Four M8 bolts draw steel clamps onto the yokes of a transformer core, and each needs a sleeve, 8,000 a year, so that bolts and clamps cannot form a shorted turn round the core's flux. Measured along the bolt from the middle of the core, the sleeve passes through 10.5 mm holes in the laminations and in both clamps, which are 4 mm thick with outer faces at ±71 mm; washers with an 8.4 mm bore, a steel one under the bolt's head and an insulating one under its nut, close both ends and must press on the clamps with the bolt's full 18 kN. It sits beside coils that run at up to about 165 °C.

The sleeve only has to keep metal apart; it must never carry the bolt's force. It is sawn from filament-wound glass-fibre tube, which is stiff enough to be pushed through a long stack with a thin wall and needs no further shaping. Its resin must be of thermal class 180 (H): the coils beside it reach about 165 °C, and common epoxy tube is rated for only 130 to 155 °C.

The outside is 10 mm and the bore 8.4 mm. That leaves 0.25 mm all round in the holes and 0.2 mm round the bolt, with a wall of 0.8 mm.

The clamps measure 142 mm over their outer faces, and the sleeve is 140.5 mm long. If it were longer than 142 mm, the washers would crush it instead of gripping the clamps. Centred, it ends 0.75 mm inside each face. Even when it has slid fully to one end, it still reaches 2.5 mm into the other clamp, so no lamination faces a bare bolt. The washers keep it from working out.

The model, in OpenSCAD:

```openscad
// Bolt sleeve. With the insulating washer under the nut, it keeps a bolt from making a shorted turn; the head earths the bolt.
// Origin: the middle of the end at the bolt's head, 70.25 mm from the middle of the core when centred; +z runs toward the nut.

$fn = 96;

STACK = 130;
CLAMP_T = 4;
TIE_T = 1.5;
TIE_PAPER_T = 0.5;
SLEEVE_D = 10;
SLEEVE_BORE = 8.4;
SLEEVE_PLAY = 0.75;
LINER_T = TIE_PAPER_T + TIE_T;
CLAMP_Y = STACK / 2 + LINER_T;
CLAMP_FACE = CLAMP_Y + CLAMP_T;
SLEEVE_L = 2 * (CLAMP_FACE - SLEEVE_PLAY);

module sleeve(outside, bore, thick) {
    linear_extrude(height = thick)
        difference() {
            circle(d = outside);
            circle(d = bore);
        }
}

sleeve(outside = SLEEVE_D, bore = SLEEVE_BORE, thick = SLEEVE_L);
```
